Four motors of a racing quadcopter need a common carrier that holds them 112.5 mm from the centre, on the diagonals. Each motor has a 27.5 mm rotor and a foot with M3 threads in a cross of 16 and 19 mm; its 7 mm shaft clip reaches below the foot, and the screw heads, 1.65 mm high, should not stand out underneath. A 2 mm plate is screwed on from below with M3 at radius 39 on the diagonals and on a 30.5 mm square, and its strap slots, 22 x 2 at 17.4 mm to each side of the centre, must stay open. Foam feet, 26 x 12, stick underneath at radius 79. Full thrust is 6.5 N a motor and should lift it less than 0.25 mm; a crash puts 50 N on one. Make 500 a year, light, without carbon laminate.

Stiffness settles the material. The 2 mm plate is too soft to clamp an arm at radius 39, so the arm bends from the inner screw hole on, 90.9 mm from the motor's axis. A solid arm 15 x 5 mm of that length rises 0.145 mm at 6.5 N in 7075-T6; glass-epoxy would rise 0.48. Narrower at its root and hollowed farther out, an arm 4 mm thick would rise about 0.33 mm and miss the 0.25 by 0.08. So the cross is 5 mm thick; the arm then rises about 0.33 x (4/5)³ = 0.17 mm, which leaves room for the bend of the middle. One piece lets the arms' moments meet in the full 5 mm. At the inner screw hole about 9 mm of width remains, and 50 N x 90.9 mm gives 121 MPa there, against a yield of 503.

The outer ends bend least, so they are hollowed: 22 x 8 x 3 over each foot, inside a 2 mm land for its adhesive, and 3.5 deep under each motor, which leaves a floor of 1.5 and also hides the screw heads. Everything is milled from the underside in one set-up. An 8.5 mm hole clears the shaft clip. The arm screws go into M3 threads in the cross itself, so no nuts are needed. The sides are waisted to clear the strap slots. Each motor pad, 28.6 mm across, reaches just past the rotor and carries a guard horn.

CAD program (CadQuery, mm):

```python
"""Arm cross. The four arms in one plate, so that their moments meet in its full thickness. Their outer ends, which bend least, are hollowed from below."""

import math
import cadquery as cq

SIDES = (-1, 1)
M3 = 3
M3_CLEAR = 3.2
DIAGONAL = 225
MOTOR_R = DIAGONAL / 2
FOOT_L = 26
FOOT_W = 12
FOOT_CORNER = 4.5
FOOT_AT = 79
ARM_T = 5
CORNERS = {"front left": (225, -1, 2, 58), "front right": (135, 1, 11, 58), "rear right": (45, -1, 31, 64), "rear left": (315, 1, 20, 64)}
ARM_W, MOTOR_PAD_R = 15, 14.3
SIDE_WAIST, SIDE_WAIST_X, SIDE_WAIST_R = 12.3, 8.8, 6  # the arms of one side blend into each other
CROTCH_R = 20  # and so do the front pair and the rear pair
ARM_TAPER_END, ARM_FLARE = 42, 92.5
HORN_X, HORN_Y, HORN_R = 15.5, 9.5, 3.5  # guard horn, from the motor's axis
SHAFT_CLEAR_D = 8.5
STACK_PITCH = 30.5
ARM_BOLT_R = 39  # tapped M3 through the arm
MOUNT_SHORT, MOUNT_LONG = 16, 19  # the usual cross of 22 mm motors
RECESS_FROM, RECESS_DEPTH, RECESS_RIM, RECESS_CORNER = FOOT_AT + FOOT_L / 2, 3.5, 1.5, 1.8  # under each motor pad
ARM_POCKET_LAND, ARM_POCKET_DEPTH = 2, 3  # over each foot, which sticks to the land all round it


def polar(radius, angle):
    return radius * math.cos(math.radians(angle)), radius * math.sin(math.radians(angle))


def turned(x, y, angle):
    c, s = polar(1, angle)
    return x * c - y * s, x * s + y * c


def square(pitch):
    return [(a * pitch / 2, b * pitch / 2) for a in SIDES for b in SIDES]


def outline(corners):
    """A polygon through (x, y, corner radius)."""
    face = cq.Face.makeFromWires(cq.Wire.makePolygon([cq.Vector(x, y, 0) for x, y, _ in corners], close=True))
    for x, y, radius in corners:
        corner = min(face.Vertices(), key=lambda v: math.dist(v.toTuple(), (x, y, 0)))
        face = face.fillet2D(radius, [corner])
    return face.outerWire()


def both_sides(half):
    return half + [(x, -y, r) for x, y, r in reversed(half) if y]


MOUNT_PLACES = [polar((MOUNT_SHORT if k % 2 else MOUNT_LONG) / 2, 45 + 90 * k) for k in range(4)]
ARM_BOLT_PLACES = [polar(ARM_BOLT_R, heading) for heading, *_ in CORNERS.values()]


def cross_outline():
    half, pad = ARM_W / 2, MOTOR_PAD_R
    arm = [(ARM_TAPER_END, -half, 60), (ARM_FLARE + 3, -half, 16), (MOTOR_R - pad / 2, -pad, pad), (MOTOR_R + pad, -pad, pad - 0.3), (MOTOR_R + pad, 2.5, 2),
           (MOTOR_R + pad - 0.3, 4.5, 2), (MOTOR_R + HORN_X + 2.5, HORN_Y + 2, HORN_R), (MOTOR_R + 1, pad + 1.6, 32), (ARM_FLARE, half, 24)]
    rear = both_sides([(SIDE_WAIST_X, -SIDE_WAIST, SIDE_WAIST_R), *[(*turned(x, y, -45), r) for x, y, r in arm], (half * math.sqrt(2), 0, CROTCH_R)])
    return outline(rear + [(-x, -y, r) for x, y, r in rear])


def prism(wires, height):
    return cq.Workplane("XY").newObject(wires).toPending().extrude(height)


def pad_recesses(edge):
    """One under each motor, inside a rim that follows the pad and its horn."""
    inset = cq.Face.makeFromWires(edge.offset2D(-RECESS_RIM - RECESS_CORNER)[0])
    hub_r = (RECESS_FROM + RECESS_CORNER) / math.cos(math.pi / len(CORNERS))
    hub = cq.Wire.makePolygon([cq.Vector(*polar(hub_r, 90 * k), 0) for k in range(4)], close=True)
    tips = inset.cut(cq.Face.makeFromWires(hub))
    return prism([w for tip in tips.Faces() for w in tip.outerWire().offset2D(RECESS_CORNER)], RECESS_DEPTH)


def arm_pockets():
    pocket = (
        cq.Workplane("XY")
        .box(FOOT_L - 2 * ARM_POCKET_LAND, FOOT_W - 2 * ARM_POCKET_LAND, ARM_POCKET_DEPTH, centered=(True, True, False))
        .edges("|Z")
        .fillet(FOOT_CORNER - ARM_POCKET_LAND)
        .val()
    )
    return cq.Workplane("XY").polarArray(FOOT_AT, 45, 360, len(CORNERS)).eachpoint(lambda loc: pocket.moved(loc))


edge = cross_outline()
headings = [heading for heading, *_ in CORNERS.values()]
result = (
    prism([edge], ARM_T)
    .cut(pad_recesses(edge))
    .cut(arm_pockets())
    .pushPoints(square(STACK_PITCH))
    .circle(M3_CLEAR / 2)
    .cutBlind(ARM_T)
    .pushPoints(ARM_BOLT_PLACES)
    .circle(M3 / 2)
    .cutBlind(ARM_T)
    .pushPoints([polar(MOTOR_R, heading) for heading in headings])
    .circle(SHAFT_CLEAR_D / 2)
    .cutBlind(ARM_T)
    .pushPoints([turned(MOTOR_R + x, y, heading) for heading in headings for x, y in MOUNT_PLACES])
    .circle(M3_CLEAR / 2)
    .cutBlind(ARM_T)
)
```
